The tube of an X-ray table rides up and down the front of a steel column. Rails and drive screw lie open at the column's upper end. Design a cover for that end, 150 a year.

Datum: the column's front face and its top.
- Column: 160 mm wide, 80 mm deep. M5 threads in both sides, 40 mm behind the front face, 60 and 190 mm below the top.
- Guide blocks run in front of the column, out to 78 mm from its centre line.
- The moving slider's back passes 48 mm in front of the column's front face. It is wider than the column, and must not be touched. Its top end travels from 200 mm below the column's top to 200 mm above it. A channel 56 mm wide and 22 mm deep runs down the middle of its back, and is open at the top.
- A cable hose leaves the column's back through a 60 mm hole, 140 mm below the top and 10 mm off centre, to the left as seen from the front. The edge is lined with a rubber grommet.
- Hands and dust must stay out of the rails from the top and the sides.
- Wiped with disinfectant.

A cover that carries nothing can be thin: 1.2 mm DC01, cut by laser, bent and powder coated. The small yearly number suits bending, which needs no tool of its own.

The sheet wraps the column's back and both sides as a U, 245 mm high. Its sides lie flat on the column, so four M5 screws hold it without brackets. They run on forward past the column's face to cover the rails, and stop 5 mm behind the slider. The inside width equals the column's 160 mm, which leaves the guide blocks 2 mm on each side.

The roof is a flap folded forward from the back, 17 mm above the column's top. At the bend it is 5 mm narrower than the outside on each side, so that it passes the rounded corners of the U. From 5 mm in front of the back it has the full 162.4 mm, and covers the sides. It is bent first, and the sides then swing in 1.5 mm under it.

A roof as narrow as its bend would leave a slit 4 mm wide and 120 mm long on each side, where dust and disinfectant get in. What stays open under the wide one, 1.5 mm above the sides and at the two rear corners, is filled with neutral silicone after coating.

A straight front edge would not keep hands out. When the slider stands above the roof, its channel would leave a hole 56 mm wide and 27 mm deep, through which fingers reach the running guide blocks. So the roof has a tongue in the middle of its front edge, 46 mm wide and 22 mm long, which reaches into the channel and stays 5 mm clear of it.

Dust still gets in through the 5 mm between the cap and the slider. Only a brush strip along the cap's front edges would shut that gap, and the brief must first let its bristles touch the slider.

The roof's front edge is also a danger to fingers. With the tube at its lowest, the front stands open for 217 mm under the roof, and the rising slider's top end passes that edge at 5 mm. The slider's designer is therefore asked for a safety edge on that top end, 9 mm wide and 20 mm high, which stops the drive and yields further than the drive needs to stop. It must run along the front, before the channel, back along both sides, and in along the slider's back as far as the channel: so it passes the tongue, and a finger that comes from the side, or hooks over the roof's edge from above, meets it too. The hose must stay off it with the tube at its highest. The cap must not be fitted before the slider has this edge.

A 60 mm hole in the back lines up with the column's. One grommet lines both walls, so the hose never rubs on the thin sheet.

The part in FreeCAD (millimetres):

```python
"""Column cap, drawn where it stands on the table.

X runs across the column toward the patient's feet, Y to the column's back, Z up. The column's middle lies at x = 0, its front face at y = 917, its top at z = 1930.
"""

import math
import FreeCAD as App
import Part
from FreeCAD import Vector

CLEAR = {3: 3.4, 4: 4.5, 5: 5.5, 6: 6.6, 8: 9, 10: 11, 12: 13.5}  # ISO 273, medium
SKIN = 1.2  # sheet of the folded covers
BED_T = 8
RAIL_TOP = 40

PLUG_WAY = 60
COLUMN_Y = 917
COLUMN_SECTION = (160, 80, 6, 12)
COLUMN_MIDDLE, FOCUS_SEAT_Y = COLUMN_Y + COLUMN_SECTION[1] / 2, COLUMN_Y - BED_T
SLIDER_Y = FOCUS_SEAT_Y - RAIL_TOP
COLUMN_CAP_Z, COLUMN_CAP_HOLES = (1700, 1948), [(COLUMN_MIDDLE, 1740), (COLUMN_MIDDLE, 1870)]
CAP_TONGUE = (46, 22)  # wide and long; it stays 5 clear of the channel in the slider's back
HEAD_HOSE_AT = (-10, 1790)  # the head's hose leaves the column's back in a loop that pays out as the tube rises


def contour(corners):
    """A face through corners (x, y), or (x, y, radius) where they are rounded."""
    points = [Vector(corner[0], corner[1], 0) for corner in corners]
    ends, arcs = [], []
    for k, corner in enumerate(corners):
        here = points[k]
        if len(corner) < 3:
            ends.append((here, here))
            arcs.append(None)
            continue
        radius = corner[2]
        back = (points[k - 1] - here).normalize()
        ahead = (points[(k + 1) % len(points)] - here).normalize()
        half = back.getAngle(ahead) / 2
        a = here + back * (radius / math.tan(half))
        b = here + ahead * (radius / math.tan(half))
        middle = here + (back + ahead).normalize() * (radius / math.sin(half) - radius)
        ends.append((a, b))
        arcs.append(Part.Arc(a, middle, b).toShape())
    edges = []
    for k, arc in enumerate(arcs):
        if arc:
            edges.append(arc)
        edges.append(Part.LineSegment(ends[k][1], ends[(k + 1) % len(ends)][0]).toShape())
    return Part.Face(Part.Wire(edges))


half, rear, start, radius = COLUMN_SECTION[0] / 2 + SKIN, COLUMN_Y + COLUMN_SECTION[1] + SKIN, SLIDER_Y + 5, 1.5
inner, outer_radius = half - SKIN, radius + SKIN

# sides and back
section = contour([
    (half, start), (half, rear, outer_radius), (-half, rear, outer_radius), (-half, start),
    (-inner, start), (-inner, rear - SKIN, radius), (inner, rear - SKIN, radius), (inner, start),
])
section.translate(Vector(0, 0, COLUMN_CAP_Z[0]))
sides = section.extrude(Vector(0, 0, COLUMN_CAP_Z[1] - COLUMN_CAP_Z[0] - SKIN - radius))

# bend from the back into the roof, its section drawn in Y and Z
top = COLUMN_CAP_Z[1]
section = contour([
    (rear, top - 10), (rear, top, outer_radius), (start, top),
    (start, top - SKIN), (rear - SKIN, top - SKIN, radius), (rear - SKIN, top - 10),
])
section.Placement = App.Placement(Vector(-(half - 5), 0, 0), App.Rotation(Vector(0, 1, 0), Vector(0, 0, 1), Vector(1, 0, 0)))
bend = section.extrude(Vector(2 * (half - 5), 0, 0))

# in front of its bend the roof covers the sides; silicone fills the gap above them
wide, long = CAP_TONGUE
section = contour([
    (-half, rear - 5), (-half, start), (-wide / 2, start), (-wide / 2, start - long, 5),
    (wide / 2, start - long, 5), (wide / 2, start), (half, start), (half, rear - 5),
])
section.translate(Vector(0, 0, top - SKIN))
roof = section.extrude(Vector(0, 0, SKIN))

cap = sides.fuse([bend, roof]).removeSplitter()

holes = [Part.makeCylinder(CLEAR[5] / 2, 2 * half, Vector(-half, y, z), Vector(1, 0, 0)) for y, z in COLUMN_CAP_HOLES]
holes.append(Part.makeCylinder(PLUG_WAY / 2, SKIN, Vector(HEAD_HOSE_AT[0], rear - SKIN, HEAD_HOSE_AT[1]), Vector(0, 1, 0)))

result = cap.cut(holes)
Part.show(result)
```
